Datum: the lantern's vertical axis, and the level line about which its hanging ring swings.

- Closes the top of a pierced steel dome and passes the lantern's weight to the ring.
- Ring: 2.2 mm wire with two straight ends on the swing line, entering from opposite sides. Its bends begin 11 mm from the axis.
- Dome: six sheet tips round a 20.3 mm opening. Their undersides are 16.2 mm below the swing line at the opening and fall away outward at 30.5 degrees.
- Load: 28 N, pulling the dome down and the ring up.
- Top no more than 12 mm above the swing line, to leave room for a hook.
- Hot gas from a 30 W flame; painted surroundings.
- 20,000 a year.

The safest way to carry the pull is to catch the dome from below. The cap is therefore a closed cylinder, 20 mm across, with a 26 mm flange that reaches almost 3 mm under the tips. The flange meets each sloping tip at its rim, and tacks only have to keep it there.

Both ring ends pass through 2.8 mm cross holes, which leaves 0.6 mm for paint and free swinging. Each hole carries 14 N on 2.2 x 0.6 mm of wall, about 11 MPa.

The crown stands 7 mm above the holes, and the whole cap is 25.5 mm high. Drawn from 0.6 mm DC01, it needs a blank of about 51 mm, 2.6 times the wall's diameter. That is too much for one draw, so it takes three. The holes are pierced afterwards so that they stay round, and the inside bends are 1.5 mm.

The part in FreeCAD (millimetres):

```python
"""Cap, built upside down: the crown's outside lies at Z = 0, the mouth faces up, and the ring's swing line runs along X at Z = 7."""

import math

import FreeCAD as App
import Part
from FreeCAD import Vector

T = 0.6
CAP_D, CAP_R, CAP_TOP = 20, 1.5, 327
CAP_FLANGE = 26
RING_HOLE = 2.8
RING_Z = 320
CAP_H = 25.485

BEND_R = CAP_R + T  # outside of a bend
BASE = CAP_D / 2 - BEND_R


def bend(center, radius, start, end):
    """Arc in the XZ plane, angles in degrees from +X towards +Z."""
    points = []
    for angle in (start, (start + end) / 2, end):
        a = math.radians(angle)
        points.append(center + Vector(radius * math.cos(a), 0, radius * math.sin(a)))
    return Part.Arc(*points).toShape()


crown = Vector(BASE, 0, BEND_R)
mouth = Vector(CAP_D / 2 + CAP_R, 0, CAP_H - BEND_R)

outer_bend = bend(crown, BEND_R, -90, 0)
flange_under = bend(mouth, CAP_R, 180, 90)
flange_top = bend(mouth, BEND_R, 90, 180)
inner_bend = bend(crown, CAP_R, 0, -90)

profile = Part.Wire([
    Part.makeLine(Vector(0, 0, 0), Vector(BASE, 0, 0)),
    outer_bend,
    Part.makeLine(Vector(CAP_D / 2, 0, BEND_R), Vector(CAP_D / 2, 0, mouth.z)),
    flange_under,
    Part.makeLine(Vector(mouth.x, 0, CAP_H - T), Vector(CAP_FLANGE / 2, 0, CAP_H - T)),
    Part.makeLine(Vector(CAP_FLANGE / 2, 0, CAP_H - T), Vector(CAP_FLANGE / 2, 0, CAP_H)),
    Part.makeLine(Vector(CAP_FLANGE / 2, 0, CAP_H), Vector(mouth.x, 0, CAP_H)),
    flange_top,
    Part.makeLine(Vector(CAP_D / 2 - T, 0, mouth.z), Vector(CAP_D / 2 - T, 0, BEND_R)),
    inner_bend,
    Part.makeLine(Vector(BASE, 0, T), Vector(0, 0, T)),
    Part.makeLine(Vector(0, 0, T), Vector(0, 0, 0)),
])
cap = Part.Face(profile).revolve(Vector(0, 0, 0), Vector(0, 0, 1), 360)

ring_hole = Part.makeCylinder(
    RING_HOLE / 2, 2 * CAP_D, Vector(-CAP_D, 0, CAP_TOP - RING_Z), Vector(1, 0, 0)
)

result = cap.cut(ring_hole)
Part.show(result)
```
